A robot vacuum's laser head, under 0.1 kg, turns at 330 rpm on this fixed base. Heights count from the faces of four shell bosses at ±31.5, ±31.5 mm from the head's axis, which the base meets from below with 2.9 screws: the 6804 bearing's 20 mm bore spans 1.5 to 8.5, a fixed coil (14.4 × 8 × 2) starts at 5.4, data light needs 5.5 mm clear down the axis, and a cover's flange, 41 mm in radius, lies at 9, under the shell's deck at 11. A motor hangs 44 mm to one side with its face at −2, a 6 mm boss and M2 threads at ±8.5, and drives a belt at height 5.5; a circuit board hangs at −7 on screws at (−19, −14) and (19, 14); and the head carries a 3 mm slotted light barrier at radius 21, down to 1.2, that must read speed and a zero mark. Dust should stay out; 200,000 a year.

One moulding holds bearing, motor, coil and board, so their distances come from one tool. PC-ABS stays stiff next to the warm motor and coil.

The base is a drop-shaped tray, 37.4 mm in radius round the head and 14 round the motor. Its floor is 2 mm thick, and its wall rises to the cover's flange to keep dust off the belt. Round the motor, beyond the flange, that height would leave a slit of 2 mm below the deck, so there the wall rises by another 1.8 mm, to 10.8. Dust still gets in. Far more than that slit would pass falls in from above, through the open gap of 3.4 mm between the turning head, 31.5 mm in radius, and its cover: some 700 mm². The head's designer is asked for a rim, 34 mm in radius and at heights from 9.4 to 10.6, that narrows it to 1 mm and leaves some 200 mm². Three 3 mm holes in the floor, 31.5 mm from the head's axis, let spilt water out but dust in; with 21 mm² together they add little, and they stay open, as fine mesh would clog and hold the water back. Some dust will still pass, so the bearing is a 6804 with a shield on either side, which takes no more room.

A hollow hub of 19.95 mm carries the bearing's inner ring on a shoulder at 1.5. Inside it a pedestal lifts the coil to 5.4, and a 7.9 mm pilot centres it. Ring and coil slip on and are glued, as the hub's draft narrows it to 19.8 at its top and neither fit would hold by itself. The way for the light runs down the middle, 6 mm wide at the bottom and 5.6 at the pilot's top, and a slot beside it passes the coil's leads.

Fifteen teeth stand at radius 21, 24 degrees apart and 3.8 mm high, inside the light barrier's slot. Each spans 12 degrees but one, which spans 7 and marks zero.

Two bosses below carry the board. All of it draws in a two-plate mould without slides.

The model, in CadQuery:

```python
"""Lidar base, about the head's axis. The faces of the shell's bosses, from which the brief counts heights, lie at z = 62."""

import math
import cadquery as cq

DRAFT = 0.6
EASY_DRAFT = 1.2
WALL = 2
ROOT_R = 0.6  # roots of ribs and bosses
CLEAR = 3.2
FINE_PILOT = 1.7
FINE_BOSS = 5
SIDES = (1, -1)  # the two signs, for places on either side of an axis
CAP_R = 37
LIDAR_Z = 60
LIDAR_RIM = 71
MOTOR_RIM = 72.8  # round the motor the wall ends 0.2 below the shell's deck
FLANGE_R = 41  # the cover's flange, which lies over the rest of the wall
BEARING_Z = 63.5
TABLE_Z = 72
LIDAR_MOTOR_X = -44
LIDAR_EARS = [(a * 31.5, b * 31.5) for a in SIDES for b in SIDES]
TOOTH_R = 21
COIL, COIL_Z, COIL_LEAD_X, LIGHT_WAY = (14.4, 8, 2), (TABLE_Z - 4.6, TABLE_Z - 2), 6.3, 5.6  # outer, bore, height; the data cross as light through the middle
LIDAR_BOARD_Z = 55
LIDAR_BOARD_SCREWS = [(-19, -14), (19, 14)]


def peg(x, y, d, z0, z1, draft=DRAFT):
    """A round boss, or a core pin, that is d across at z0 and narrows toward z1."""
    height = abs(z1 - z0)
    tip_r = d / 2 - math.tan(math.radians(draft)) * height
    return cq.Solid.makeCone(d / 2, tip_r, height, cq.Vector(x, y, z0), cq.Vector(0, 0, z1 - z0))


def teardrop(plane, r0, r1, length):
    """The outline round a circle at the origin and one further back along x."""
    sin = (r0 - r1) / length
    cos = math.sqrt(1 - sin * sin)
    return (
        cq.Workplane(plane)
        .moveTo(-r0 * sin, -r0 * cos)
        .threePointArc((r0, 0), (-r0 * sin, r0 * cos))
        .lineTo(-length - r1 * sin, r1 * cos)
        .threePointArc((-length - r1, 0), (-length - r1 * sin, -r1 * cos))
        .close()
    )


floor = LIDAR_Z + WALL
bottom = cq.Plane((0, 0, LIDAR_Z), (1, 0, 0), (0, 0, 1))
rim = cq.Plane((0, 0, MOTOR_RIM), (1, 0, 0), (0, 0, -1))

base = teardrop(bottom, CAP_R + 0.4, 14, -LIDAR_MOTOR_X).extrude(MOTOR_RIM - LIDAR_Z, taper=EASY_DRAFT)
room = (
    teardrop(rim, CAP_R - 1.4, 12.2, -LIDAR_MOTOR_X)
    .extrude(MOTOR_RIM - floor, taper=EASY_DRAFT)
    .faces("<Z").edges().fillet(ROOT_R)
)
base = base.cut(room)
base = base.cut(peg(0, 0, 2 * FLANGE_R + 1, MOTOR_RIM, LIDAR_RIM, EASY_DRAFT))  # room for the flange

ear_r = math.hypot(*LIDAR_EARS[0])
ears = (
    cq.Workplane(bottom)
    .polarArray(0.85 * ear_r, 45, 360, 4)
    .slot2D(0.3 * ear_r + 8, 8)
    .extrude(WALL)
)
base = base.union(ears)

# bearing hub, and the ring of teeth that the rotor counts
base = (
    base.union(peg(0, 0, 23.1, floor, BEARING_Z, 3))
    .edges(cq.selectors.BoxSelector((-12, -12, floor - 0.1), (12, 12, floor + 0.1), boundingbox=True))
    .fillet(ROOT_R)
    .union(peg(0, 0, 19.95, BEARING_Z, BEARING_Z + 7))
)
tooth = [(TOOTH_R - 0.8, floor), (TOOTH_R + 0.8, floor), (TOOTH_R + 0.7, floor + 3.8), (TOOTH_R - 0.7, floor + 3.8)]
for k in range(15):
    base = base.union(
        cq.Workplane("XZ")
        .polyline(tooth).close()
        .revolve(7 if k == 0 else 12, (0, 0, 0), (0, 1, 0))
        .rotate((0, 0, 0), (0, 0, 1), 24 * k)
    )
base = base.cut(peg(0, 0, 16.2, BEARING_Z + 7, floor, EASY_DRAFT))

# pedestal and pilot of the fixed coil, and bosses of the board
base = base.union(peg(0, 0, 10, floor, COIL_Z[0], EASY_DRAFT))
base = base.union(cq.Workplane("XY", origin=(0, 0, COIL_Z[0])).circle((COIL[1] - 0.1) / 2).extrude(1.5))
for x, y in LIDAR_BOARD_SCREWS:
    base = base.union(peg(x, y, FINE_BOSS, LIDAR_Z, LIDAR_BOARD_Z, EASY_DRAFT))
    base = base.cut(peg(x, y, FINE_PILOT + 0.1, LIDAR_BOARD_Z, floor - 1, EASY_DRAFT))
base = base.cut(peg(0, 0, LIGHT_WAY + 0.4, LIDAR_Z, TABLE_Z, EASY_DRAFT))

holes = (
    cq.Workplane(bottom)
    .pushPoints([(COIL_LEAD_X, 0)]).rect(2.2, 4.8).extrude(WALL)
    .pushPoints([(LIDAR_MOTOR_X, 0)]).circle(6.1 / 2).extrude(WALL)
    .pushPoints([(LIDAR_MOTOR_X, side * 8.5) for side in SIDES]).circle(2.2 / 2).extrude(WALL)
    .pushPoints(LIDAR_EARS).circle(CLEAR / 2).extrude(WALL)
    .pushPoints([(0, -31.5), (31.5, 0), (0, 31.5)]).circle(3 / 2).extrude(WALL)
)
result = base.cut(holes)
```
